A lead screw tilts the head of a glass lifter by pulling on a pin between two lever plates. Design the link between screw and pin. Distances are from the pin's axis, along the screw.

- Pivot: a bronze bush, 25 mm outside and 49 mm long, runs on the pin. The lever plates stand 50 mm apart, and the link swings about 80 degrees between them.
- Screw: 20 mm in diameter, with a shoulder at 104 mm and an M15 x 1 stud 28 mm long toward the pin.
- The turning nut's face, 35 mm in diameter, comes to 107 mm. If it travels 3 mm more, this link must stop it.
- Load: 11 kN pull. The link also keeps the screw from turning: 20 Nm in use, 64 Nm if the motor stalls.
- Behind the pin, stay within a radius of 40 mm.
- 40 a year; greased, dusty.

The link takes pull and torque, and its end serves as a stop. One solid bar does all three. I mill it from 30 mm S355 flat, since 40 a year do not justify a forging.

Round the bush the eye has a radius of 24 mm, which leaves 11.5 mm of steel on each side: 11 kN over 690 mm2 is 16 MPa. At 30 mm thick it stays 10 mm clear of each lever plate, and the longer bush keeps it central.

A neck 34 mm wide runs to 104 mm, where its square end meets the screw's shoulder. This face is wider than the screw, so the nut lands on it.

The end is tapped M15 x 1, 33 mm deep, for the 28 mm stud. Friction alone should not hold 64 Nm, so a 5 mm cross hole at 88 mm takes a spring pin through neck and stud. It is drilled through the stud after tightening. Zinc plating finishes the part.

CAD program (FreeCAD, mm):

```python
"""Screw eye."""

import math

import FreeCAD as App
import Part
from FreeCAD import Vector

LEFT = Vector(-1, 0, 0)
G14 = 13.16  # G1/4 pipe thread, ISO 228
PITCH = {3: 0.5, 4: 0.7, 5: 0.8, 6: 1, 8: 1.25, 10: 1.5, 15: 1, 16: 1.5, G14: 1.337}
CORE = {3: 2.5, 4: 3.3, 5: 4.2, 6: 5, 8: 6.8, 10: 8.5, 15: 14, 16: 14.5, G14: 11.8}
POINT = 0.3  # length of a 118 degree drill's point, in diameters


def drilled(at, along, d, depth):
    return {"at": at, "along": along, "d": d, "depth": depth}


def tapped(at, along, size, length, spare=3):
    """A tapped hole, drilled some pitches deeper than its thread."""
    return {**drilled(at, along, CORE[size], round(length + spare * PITCH[size], 1)), "tap": size, "tap_depth": length}


bush_d = 25
screw_reach = 142
nut_foot = -35
overrun = (3, 5)  # travel past each end of the stroke until a stop meets a nut: the first is for this neck, the second is not used here
clevis_t, clevis_r, clevis_l, clevis_thread, clevis_stud = 30, 24, screw_reach + nut_foot - overrun[0], 15, 28  # M15 x 1 lies inside the screw's root
clevis_pin_d, clevis_pin_y = 5, clevis_l - 16  # the stud is drilled through this hole of the eye, after it has been tightened on the bench
clevis_outline = [(-clevis_r, -clevis_r, clevis_r), (clevis_r, -clevis_r, clevis_r), (clevis_r, 20, 20), (17, 40, 20), (17, clevis_l, 2), (-17, clevis_l, 2), (-17, 40, 20), (-clevis_r, 20, 20)]
clevis_holes = [
    drilled(Vector(17, clevis_pin_y, clevis_t / 2), LEFT, clevis_pin_d, 36),
    tapped(Vector(0, clevis_l, clevis_t / 2), Vector(0, -1, 0), clevis_thread, clevis_stud + 5),
]


def plan(corners):
    """A face through corners (x, y, radius)."""
    points, stations = [Vector(x, y, 0) for x, y, _ in corners], []
    for k, (point, corner) in enumerate(zip(points, corners)):
        radius = corner[2]
        a = (points[k - 1] - point).normalize()
        b = (points[(k + 1) % len(points)] - point).normalize()
        half = a.getAngle(b) / 2
        leg = radius / math.tan(half)
        middle = point + (a + b).normalize() * (radius * (1 / math.sin(half) - 1))
        stations.append((point + a * leg, middle, point + b * leg))
    edges = []
    for (start, middle, end), following in zip(stations, stations[1:] + stations[:1]):
        edges.append(Part.Arc(start, middle, end).toShape())
        if (following[0] - end).Length > 1e-6:
            edges.append(Part.LineSegment(end, following[0]).toShape())
    return Part.Face(Part.Wire(edges))


def drill(shape, holes):
    """Cuts drilled and tapped holes, each with its drill's point."""
    for hole in holes:
        at, along, d, depth = hole["at"], hole["along"], hole["d"], hole["depth"]
        mouth = at - along * 0.5
        shape = shape.cut(Part.makeCylinder(d / 2, depth + 0.5, mouth, along))
        shape = shape.cut(Part.makeCone(d / 2, 0, POINT * d, at + along * depth, along))
        if "tap" in hole:
            shape = shape.cut(Part.makeCylinder(hole["tap"] / 2, hole["tap_depth"] + 0.5, mouth, along))
    return shape


piece = plan(clevis_outline).extrude(Vector(0, 0, clevis_t))
piece = piece.cut(Part.makeCylinder(bush_d / 2, clevis_t))
piece = drill(piece, clevis_holes)

result = piece.removeSplitter()
Part.show(result)
```
